- Two of these hold a curved steel plate, 6 mm thick, off a lug on a robot's cast-iron shoulder.
- Datum: the lug's milled face. The plate's near side must stand 18 mm from it, parallel to it.
- One M8 countersunk screw passes through the plate and each part into the lug. The screws are 56 mm apart.
- The plate is a band 45 mm wide, and each screw sits 21 mm from its inner edge.
- Load: about 15 kN of clamping force from the screw, and knocks on the plate.
- Coolant mist and metal dust.
- 4,000 a year.

Length is the only size that the neighbours fix: 18 mm, with square ends so that the plate stands parallel.

The part is a plain sleeve, turned from C45 bar and blackened. Its 9 mm bore clears the M8 screw. An outside diameter of 20 mm gives the plate a broad foot and stays within the band's 21 mm edge distance. With 0.5 mm chamfers inside and out, each end face runs from 10 to 19 mm, or 205 mm². At 15 kN that is 73 MPa, which cast iron and mild steel both bear without sinking in.

A boss on the casting would save the part, but it would have to be cast and milled 18 mm higher. Loose sleeves let the lug's face stay low and flat.

CAD program (CadQuery, mm):

```python
"""Arc spacer."""

import cadquery as cq

LEAD_IN = 0.5
CLEARANCE = {3: 3.4, 4: 4.5, 5: 5.5, 6: 6.6, 8: 9, 10: 11, 12: 13.5}  # ISO 273, medium
CARRIER_Y = -138
CASE_FACE = 66
SHOULDER_ARC_Y = -90
CASING_Y = CARRIER_Y + CASE_FACE

spacer = (
    cq.Workplane("XY")
    .circle(20 / 2)
    .circle(CLEARANCE[8] / 2)
    .extrude(CASING_Y - SHOULDER_ARC_Y)
    .edges("%CIRCLE")
    .chamfer(LEAD_IN)
)

result = spacer
```
